At the tip of each steel blade of a carton gripper, a swivelling shoe presses on the carton with 1,025 N and carries up to 615 N of its weight by friction. This part joins the two: it sits on the blade's flat inner face and holds the shoe's pivot, a shoulder screw 10 mm in diameter, 10 mm off that face. The shoe's two ears stand 20.4 mm apart and reach to 2 mm from the blade, and its back passes 12 mm from the pivot; the part should stop the shoe from tipping more than about 15 degrees that way. Tile dust gets everywhere, and 800 are needed a year.

The simplest body that puts a pivot 10 mm above a plate is a cube with 20 mm sides and a hole through its middle. It is sawn from square S235 bar, which welds readily to the blade, and nothing is milled.

Its 20 mm width leaves 0.4 mm of play between the shoe's ears. The square shape is also the stop. Its corners lie 14.1 mm from the pivot, so the shoe's back, at 12 mm, meets one after about 13 degrees. A round boss of the same width would let it tip on to 14.5 degrees, where the ears' upper edges meet the blade.

The hole is reamed to 10 mm for the screw's shoulder and leaves 5 mm of wall. The load is small: 1,025 N of pressure and 615 N of weight, at right angles, make 1,195 N, which on 10 x 20 mm is 6 MPa. Tumbling breaks the sawn edges before welding. The fillets run only along the lug's upper and lower edges on the blade: on the two sides where the hole opens they would foul the shoe's ears. The lug is painted together with its blade, with the hole plugged, since the screw has only a few hundredths of a millimetre of play in it.

CAD program (CadQuery, mm):

```python
"""Shoe lug. The origin is the cube's middle, on the pivot's axis, which runs along x; the blade's face lies on z = -10."""

import cadquery as cq

SHOE_SCREW_D = 10  # ISO 7379
SHOE_LUG = 20

lug = (
    cq.Workplane("YZ")
    .box(SHOE_LUG, SHOE_LUG, SHOE_LUG)
    .faces(">X")
    .workplane(origin=(0, 0, 0))
    .hole(SHOE_SCREW_D)
)

result = lug
```
